A servo reads its output angle with a potentiometer, and any looseness between the two makes the arm hunt. This part joins them. Origin on the output axis at the closed end of the gear's pocket, which opens downward; mm.
- Steel output gear: pocket 7 x 3.4, 1.65 deep, corners R0.2.
- Potentiometer: acetal blade 3 wide and 1.5 thick, from z −2.1 to −0.2, entering from below when the gear is lowered on. Its top edges are chamfered 0.2. The shaft below it has 0.02 of play a side in the potentiometer's guide, from z −11 to −8.
- A fixed post 5 across ends at z −2.1. The ball bearing round it, whose inner ring stands still, reaches up to z −1.9.
- The gear turns 90 degrees each way, floats 0.05 endwise, and may sit slightly off the blade's axis. The blade must not be loaded sideways by this.
- The torque is only the potentiometer's friction.
- Grease is near.
- Make 5,000 a year.

No play in rotation, yet freedom to slide: that calls for a sprung slot, and acetal is springy, slippery and unharmed by grease. At 5,000 a year a small two-part mould suits a piece with such fine walls.

The two ends do the holding. They are 3.48 mm wide in the 3.4 mm pocket, so they press in. The two long sides, 0.8 mm thick, stand 0.19 mm clear of the pocket and are free to bend. The slot between them is 1.42 mm wide and grips the 1.5 mm blade by 0.08 mm.

The slot is 5.36 mm long for a 3 mm blade, which can therefore shift 1.18 mm each way along it, against the friction of the grip. Across the slot the blade is held, and as the gear turns, an offset comes to lie that way too. There the play of the potentiometer's shaft takes it up: with 3 mm of guide, the blade, gripped 7.1 mm above it, can lean 0.02 + 7.1 x 0.04 / 3 = 0.11 mm each way. An offset of up to 0.1 mm thus puts no spring load on the blade; a larger one would. The key is 1.6 mm high, so it stays 0.3 mm above the bearing and 0.5 mm above the fixed post and, between the chamfers, grips about 1 mm of the blade. A 0.25 mm chamfer round the mouth leads the blade in.

The part in CadQuery (millimetres):

```python
"""Drive key. Turns the potentiometer without play, yet lets its blade slide endwise and along the slot.

Z = 0 is the mouth's end; the end at Z = 1.6 lies against the closed end of the gear's pocket.
"""

import cadquery as cq

FIT = 0.02
LEAD_IN = 0.2
EDGE = 0.1  # chamfer round the upper end, which enters the pocket first
KEY_POCKET_LENGTH = 7
KEY_POCKET_WIDTH = 3.4
KEY_HEIGHT = 1.6
KEY_WALL, KEY_PRESS, KEY_GRIP, KEY_MOUTH = 0.8, 0.08, 0.08, 0.25  # its ends are pressed in the pocket, its sides spring on the blade
POT_BLADE = 1.5

length, slot = KEY_POCKET_LENGTH - 2 * FIT, POT_BLADE - KEY_GRIP
ends = (
    cq.Workplane("XY")
    .rarray(length - KEY_WALL, 1, 2, 1)
    .rect(KEY_WALL, KEY_POCKET_WIDTH + KEY_PRESS)
    .extrude(KEY_HEIGHT)
    .edges("|Z")
    .fillet(LEAD_IN)
)
opening = (
    cq.Workplane("XY")
    .rect(length - 2 * KEY_WALL, slot)
    .extrude(KEY_HEIGHT)
    .edges("|Z")
    .fillet(KEY_MOUTH)
)
key = (
    cq.Workplane("XY")
    .rect(length - KEY_WALL, slot + 2 * KEY_WALL)
    .extrude(KEY_HEIGHT)
    .union(ends)
    .faces(">Z")
    .edges()
    .chamfer(EDGE)
    .cut(opening)
)
key = key.newObject(key.faces("<Z").val().innerWires()).edges().chamfer(KEY_MOUTH)

result = key
```
